We need the piece that holds a pneumatic training glove on a right hand 85 to 95 mm wide. It covers the back of the hand, wraps the wrist and must open fully for a weak hand to enter.

Datum: centre of the middle finger's first mount, x to the fingertips, y to the thumb. The other first mounts sit at (-7, 20.5) for the index and (-1, -20.5) for the ring finger. The thumb's is at (-16.5, 46.5), 18 mm below the back, rolled 85° to face sideways and pointing 18.5° down and 4° inward, and the little finger's at (5.5, -41), 11.5 mm below, pointing 6° down. Each is sewn on and pushes with up to 18 N, 9 mm above the surface. Finger strips join 11.5 mm beyond middle, little and thumb mounts. A hose clamp is sewn on through a 7 x 34 mm pad at (-40.5, -10.4). A separate strap ends in hook tape and must grip anywhere on the outside.

Sweat and washing; 20,000 a year.

The panel has to bend round the hand, take stitches anywhere and hold hook tape. Neoprene 2 mm thick, faced with loop plush, does all three without added loop patches. It is cut flat in one piece with a steel-rule die, so no seam crosses it between cuff and knuckles.

The back runs 65 mm from cuff to knuckle seam, ending 11.5 mm ahead of the middle finger's mount to cover the finger strip's root. From there the sheet continues down both sides. On the little finger's side it becomes a wrist flap, and on the thumb's side an inner palm piece. They overlap by about 39 mm under the wrist, which leaves room for a hook patch and for different wrists.

The flap's corners are rounded at 8 to 25 mm, so binding tape can follow the edge. Narrow tabs reach forward to the thumb and little finger, whose mounts sit lower than the others.

The model, in CadQuery:

```python
"""Hand panel. The origin lies on the outside of the back, 55.5 mm behind the brief's datum and 4.5 mm nearer the thumb; x and y run the same way, and z out of the back."""

import math
import cadquery as cq

cloth = 2
hook_t = 1.5
edge_roll = 2
slope_roll = 6
cuff_x, seam_x, seam_ahead = 2, 67, 11.5  # the last counts from the inlet mount of thumb and little finger
root_w = 16
thumb_root_w = 12
back_cuff = [(cuff_x, -45, 20), (cuff_x, 15, 20), (-3, 32, 20), (-3, 58, 10)]
back_front = [(seam_x - 4, 40), (seam_x, 26), (seam_x, -31.5), (53, -31.5)]
inner_palm = [(4, -22, 6), (40, -22, 6), (45, -4, 20), (54, 21, 20)]
wrist_flap = [(60, -42, 8), (45, -16, 25), (43, 17, 20), (2, 17, 20)]


def moved(x, y=0, z=0):
    return cq.Location(cq.Vector(x, y, z))


def turned(yaw, pitch, roll):
    o = cq.Vector(0, 0, 0)
    return (
        cq.Location(o, cq.Vector(0, 0, 1), yaw)
        * cq.Location(o, cq.Vector(0, 1, 0), pitch)
        * cq.Location(o, cq.Vector(1, 0, 0), roll)
    )


BACK = moved(-6.8, 38, 37) * turned(138, -24, 15)
SLOPE = BACK * moved(0, 28) * turned(0, 0, -27)  # the back falls away toward the thumb
STEP = BACK * moved(0, -35) * turned(0, 0, 75)  # and down to the little finger
FLANK = BACK * moved(60, -58) * turned(-10, 0, 90)
PALM = BACK * moved(0, 0, -23) * turned(0, 10, 173)  # outside of the wrist flap
INNER_PALM = PALM * moved(0, 0, -cloth - hook_t)
digits = {
    "thumb": ((39, 42, -18), (-4, 18.5, -85)),
    "little": ((61, -45.5, -11.5), (0, 6, 0)),
}


def foot(digit):
    """The foot of a digit's inlet mount, on the fabric."""
    spot, angles = digits[digit]
    return BACK * moved(*spot) * turned(*angles)


def position(frame):
    return cq.Vector(*frame.toTuple()[0])


def xy(frame):
    return position(frame).x, position(frame).y


def polygon_face(points):
    wire = cq.Wire.makePolygon([cq.Vector(*p) for p in points], close=True)
    return cq.Face.makeFromWires(wire)


def pattern(corners):
    """A face from corners (x, y) or (x, y, radius)."""
    face = polygon_face([c[:2] for c in corners])
    for corner in corners:
        if len(corner) > 2:
            spot = cq.Vector(*corner[:2])
            nearest = min(face.Vertices(), key=lambda v: (v.Center() - spot).Length)
            face = face.fillet2D(corner[2], [nearest])
    return face


def band(start, a, b):
    """A strip across the pattern, from a to b along the x of the frame start."""
    return polygon_face([(a, -500), (b, -500), (b, 500), (a, 500)]).moved(start)


def common(faces, strip):
    return [part for face in faces for part in face.intersect(strip).Faces()]


class Panel:
    """Flat fabric, its outside at z = 0 of the frame base. Each run lists the faces (frame, inside radius) that it rolls on to, one after the other; a negative radius rolls outward."""

    def __init__(self, base, thick, *runs):
        self.base, self.thick, self.runs = base, thick, []
        for run in runs:
            flat, rolls = cq.Location(), []
            for face, radius in run:
                frame, sign = (base * flat).inverse * face, math.copysign(1, radius)
                origin = position(frame)
                normal = position(frame * moved(0, 0, 1)) - origin
                lean, angle = math.hypot(normal.x, normal.y), math.acos(normal.z)
                reach = sign * (normal.dot(origin) / lean - self.centre(radius) * math.tan(angle / 2))
                heading = math.degrees(math.atan2(sign * normal.y, sign * normal.x))
                start = turned(heading, 0, 0) * moved(reach)
                allowance = angle * (abs(radius) + thick / 2)
                rolls.append((flat, start, allowance, radius))
                flat = flat * start * self.curl(allowance, radius) * moved(-allowance) * start.inverse
            self.runs.append((rolls, flat))

    def centre(self, radius):
        """How far under the outside the axis of a roll lies."""
        return radius + self.thick if radius > 0 else radius

    def angle(self, s, radius):
        return math.degrees(s / (self.centre(radius) - self.thick / 2))

    def curl(self, s, radius):
        centre = self.centre(radius)
        return moved(0, 0, -centre) * turned(0, self.angle(s, radius), 0) * moved(0, 0, centre)

    def flat(self, frame, run, rolls=-1):
        """A frame that lies on the face after so many rolls of a run (all, if not given), in the pattern."""
        faces = [roll[0] for roll in self.runs[run][0]] + [self.runs[run][1]]
        return (self.base * faces[rolls]).inverse * frame

    def slab(self, faces, flat):
        up = cq.Vector(0, 0, self.thick)
        return [cq.Solid.extrudeLinear(f, up).moved(flat * moved(0, 0, -self.thick)) for f in faces]

    def rolled(self, zone, flat, start, radius):
        """The solid that the part of the pattern within a roll becomes."""
        zone, sections = zone.moved(start.inverse), []
        box = zone.BoundingBox()
        for i in range(9):
            s = box.xmin + box.xlen * i / 8
            inside = min(max(s, box.xmin + 1e-6), box.xmax - 1e-6)
            line = cq.Edge.makeLine(cq.Vector(inside, -500, 0), cq.Vector(inside, 500, 0))
            cut = zone.intersect(line).BoundingBox()
            corners = [
                cq.Vector(0, cut.ymin, -self.thick),
                cq.Vector(0, cut.ymax, -self.thick),
                cq.Vector(0, cut.ymax, 0),
                cq.Vector(0, cut.ymin, 0),
            ]
            section = cq.Wire.makePolygon(corners, close=True)
            sections.append(section.moved(flat * start * self.curl(s, radius)))
        return cq.Solid.makeLoft(sections)

    def drape(self, face):
        """The solid that a face of the pattern becomes."""
        parts, rest = [], [face]
        for rolls, last in self.runs:
            first = rolls[0][1]
            arm = common([face], band(first, 0, 500))
            rest = common(rest, band(first, -500, 0))
            for k, (flat, start, allowance, radius) in enumerate(rolls):
                if k:
                    parts += self.slab(common(arm, band(start, -500, 0)), flat)
                for zone in common(arm, band(start, 0, allowance)):
                    parts.append(self.rolled(zone, flat, start, radius))
                arm = common(arm, band(start, allowance, 500))
            parts += self.slab(arm, last)
        parts += self.slab(rest, cq.Location())
        return parts[0].fuse(*parts[1:], tol=1e-4).clean()


UNDER_THUMB = foot("thumb") * moved(0, 8.5) * turned(-1, 0, -48)
hand = Panel(
    BACK, cloth,
    [(SLOPE, slope_roll), (foot("thumb"), edge_roll), (UNDER_THUMB, edge_roll), (INNER_PALM, edge_roll)],
    [(STEP, edge_roll), (foot("little"), -edge_roll), (FLANK, edge_roll), (PALM, edge_roll)],
)


def by_thumb(x, y):
    """A point of the hand panel's pattern, measured from the thumb's inlet mount."""
    return xy(hand.flat(foot("thumb"), 0, 2) * moved(x, y))


def by_little(x, y):
    return xy(hand.flat(foot("little"), 1, 2) * moved(x, y))


def on_palm(corners, face, run):
    return [(*xy(hand.flat(face * moved(x, -y), run)), r) for x, y, r in corners]


bound_edge = [
    by_little(seam_ahead - 3, -root_w),
    *on_palm(wrist_flap, PALM, 1),
    *back_cuff,
    *on_palm(inner_palm, INNER_PALM, 0),
    by_thumb(seam_ahead, thumb_root_w),
]
hand_cut = [
    *bound_edge,
    by_thumb(seam_ahead, -thumb_root_w / 2),
    *back_front,
    by_little(-8, 5.5),
    by_little(seam_ahead, 5.5),
    by_little(seam_ahead, -root_w / 2),
]

result = cq.Workplane(obj=hand.drape(pattern(hand_cut)))
```
